- Keeps a camera pod at its distance from the housing it tilts on, and gives the shaft's seal something to run on.
- Measured outward from the shaft bearing's outer face: lip seal from 0.5 to 4.5 mm, housing face at 4.5, pod wall at 9.5.
- Shaft: 20 mm, turning with this part.
- Seal: 25 mm running diameter, 32 mm seat in the housing.
- A 4 mm stop pin circles the shaft at 21 mm radius between housing and pod.
- Only the bearing's inner ring, 24 mm outside, may be touched; the outer ring begins at 28 mm.
- Motion: 190° back and forth, slowly. Load: a pod of about 1.3 kg.
- Splashes reach the outside. 200 a year.

A rubber lip wants a smooth, rust-free surface, so I turn this from 303 stainless, the seal's land in the same chucking as the bore so that it runs true.

The land is 25 mm across and 5 mm long. It covers the whole seal and ends 0.5 mm outside the housing. Its inner end meets the bearing's inner ring and stays 1.5 mm of radius inside the outer one.

From there the collar widens to 32 mm for the last 4.5 mm. That gives the pod's wall a broad face to stand on, so the pod sits square, and it covers the seal's opening against direct splashes. It leaves 3 mm to the circling pin.

The bore is 20.1 mm, a slip fit that leaves a thin film for retaining compound. The compound fixes the collar and closes the way along the shaft, which the lip seal can't do. Total length is 9.5 mm, parted from bar.

The part in build123d (millimetres):

```python
"""Tilt collar. Spaces a pod from the bearing; the lip seal runs on it."""

from build123d import *

BEARINGS = {625: (5, 16, 5), 6000: (10, 26, 8), 6004: (20, 42, 12), 6804: (20, 32, 7), 6900: (10, 22, 6)}
LEAD_IN = 0.5
CASE_W = 102
HEAD_SHAFT_D, HEAD_RING_D, HEAD_BEARING_W = BEARINGS[6804]
SEAL_D = 25
TILT_SEAT_X = 39.5
POD_X = 96
POD_W = 80
COLLAR_D = 32
POD_IN = POD_X - POD_W / 2


def turned(steps, mode=Mode.ADD, ends=(LEAD_IN, LEAD_IN)):
    """Revolves steps (d, from z, to z) with chamfered ends; taken away, it is a bore with its lead-ins."""
    points = [(d / 2, z) for d, *span in steps for z in span]
    flare = 1 if mode == Mode.SUBTRACT else -1
    (r0, z0), (r1, z1), (c0, c1) = points[0], points[-1], ends
    first = [(r0 + flare * c0, z0), (r0, z0 + c0)] if c0 else [(r0, z0)]
    last = [(r1, z1 - c1), (r1 + flare * c1, z1)] if c1 else [(r1, z1)]
    with BuildSketch(Plane.XZ) as half:
        Polygon((0, z0), *first, *points[1:-1], *last, (0, z1), align=None)
    revolve(half.sketch, Axis.Z, mode=mode)


COLLAR_X = TILT_SEAT_X + HEAD_BEARING_W

land, length = CASE_W / 2 + 0.5 - COLLAR_X, POD_IN - COLLAR_X
with BuildPart() as part:
    turned([(SEAL_D, 0, land), (COLLAR_D, land, length)])
    turned([(HEAD_SHAFT_D + 0.1, 0, length)], Mode.SUBTRACT)

result = part.part
```
